The wheel drive of a small mobile robot has two spur stages in a greased case. This is the shaft between them. z counts from the inboard bearing's inner face.

- Bearings: 10 x 26 x 8 mm, at z -8 to 0 and z 26 to 34.
- The first stage's large gear sits at z 0 to 10. Its bore is 12 mm, with a keyway for a 4 mm key.
- The shaft drives a gear of 90 teeth, module 1, 20 degrees, which lies at z 12 to 24 on an axis 54 mm away. The reduction is 5:1.
- Torque: 1.7 N m rated, 5 N m at the peak, in both directions.
- 400 a year.

A ratio of 5:1 at 54 mm centres means 18 teeth. Their root diameter is only 15.5 mm. In a separate pinion on a 12 mm seat, the keyway would reach 7.8 mm from the axis and break through the root at 7.75, so the teeth are cut on the shaft.

At 5 N m the teeth carry 5 / 0.009 = 556 N on the mating gear's 12 mm face, about 150 MPa at the root. That calls for 42CrMo4, turned, hobbed and hardened at the teeth. They run from z 10 to 25 and so overlap the mating gear at both ends. The shaft beside them is thinner than the root, so the hob runs out freely.

The large gear's seat is ground 0.03 mm over its bore; the press fit carries the torque and the key backs it. Under the key seat 9.5 mm of shaft remain, which gives 30 MPa in torsion. All seats are to be ground in one holding, between the centres on which the teeth were hobbed, so that gear and teeth run true. A chuck would cover the seat at one end, so each end has a centre hole of 60 degrees, drilled 2 mm wide and 4 mm deep, and 4.25 mm wide at its mouth.

CAD program (CadQuery, mm):

```python
"""Layshaft."""

import math
import cadquery as cq

MODULE, BACKLASH = 1, 0.1
Z_LAY = 18
SPLIT_X = 162
CHAMBER_X = 188
B6000 = (10, 26, 8, 15.1)
SEAT = 0.01
GRIP = 0.03  # a gear's seat lies so much over its ground bore; the fit carries the torque, and the key backs it
KEY_DEPTHS = {3: (1.8, 1.4), 4: (2.5, 1.8), 5: (3, 2.3), 6: (3.5, 2.8)}  # DIN 6885, by width: in the shaft and in the hub
CENTRE = (2, 4.25, 4)  # a centre hole's drill, mouth and depth


def key_seat(d, width, z, length):
    """DIN 6885 seat on the +x side of a shaft."""
    plane = cq.Workplane("YZ").workplane(offset=d / 2 - KEY_DEPTHS[width][0])
    return plane.center(0, z).slot2D(length, width, 90).extrude(d)


def polar(r, angle):
    return r * math.cos(angle), r * math.sin(angle)


def involute(wp, module, teeth, backlash, tip):
    """The outline of a 20 degree spur gear, with a tooth on +x."""
    pitch = module * teeth / 2
    base, root = pitch * math.cos(math.radians(20)), pitch - 1.25 * module
    roll = lambda r: math.tan(a := math.acos(min(1, base / r))) - a
    thick = module * math.pi / 2 - backlash
    half = lambda r: thick / (2 * pitch) + roll(pitch) - roll(r)
    middle, step = (2 * base + tip) / 3, 2 * math.pi / teeth
    for k in range(teeth):
        a = k * step
        foot = polar(root, a - half(base))
        wp = wp.lineTo(*foot) if k else wp.moveTo(*foot)
        wp = (
            wp.lineTo(*polar(base, a - half(base)))
            .threePointArc(polar(middle, a - half(middle)), polar(tip, a - half(tip)))
            .threePointArc(polar(tip, a), polar(tip, a + half(tip)))
            .threePointArc(polar(middle, a + half(middle)), polar(base, a + half(base)))
            .lineTo(*polar(root, a + half(base)))
        )
    return wp.close()


def tooth_gaps(teeth, z0, z1):
    """The tooth gaps to take out of a turned blank."""
    tip = gear_blank(teeth) / 2 + 0.1
    ring = cq.Workplane("XY").workplane(offset=z0).circle(tip + 2)
    return involute(ring, MODULE, teeth, BACKLASH, tip).extrude(z1 - z0)


def centre_holes(shaft):
    """One of 60 degrees in each end, to hob and grind the shaft between centres."""
    drill, mouth, depth = CENTRE
    for end in ("<Z", ">Z"):
        shaft = shaft.faces(end).workplane().cskHole(drill, mouth, 60, depth)
    return shaft


CHAMBER = CHAMBER_X - SPLIT_X


def stepped(steps, start=0.0, edge=0.5):
    """The half section of a turned piece from (diameter, end) steps, its two ends chamfered."""
    points, z = [], start
    for d, end in steps:
        points += [(d / 2, z), (d / 2, end)]
        z = end
    (r0, z0), (r1, z1) = points[0], points[-1]
    return [(r0 - edge, z0), (r0, z0 + edge), *points[1:-1], (r1, z1 - edge), (r1 - edge, z1), (0, z1), (0, z0)]


FIRST_Z = (0, 1, 10)
LAY_D, LAY_KEY = 12, (FIRST_Z[2] / 2, 8)


def gear_blank(teeth):
    return MODULE * (teeth + 2)


LAY_TEETH = (FIRST_Z[2], CHAMBER - 1)


def layshaft_section():
    d, _, width, _ = B6000
    steps = [(d + SEAT, 0), (LAY_D + GRIP, FIRST_Z[2]), (gear_blank(Z_LAY), LAY_TEETH[1]), (14, CHAMBER - 0.2), (d + SEAT, CHAMBER + width)]
    return stepped(steps, -width)


def make_layshaft():
    """The second stage's pinion is cut on it."""
    shaft = (
        cq.Workplane("XZ")
        .polyline(layshaft_section())
        .close()
        .revolve(360, (0, 0, 0), (0, 1, 0))
        .cut(tooth_gaps(Z_LAY, *LAY_TEETH))
        .cut(key_seat(LAY_D, 4, *LAY_KEY))
    )
    return centre_holes(shaft)


result = make_layshaft()
```
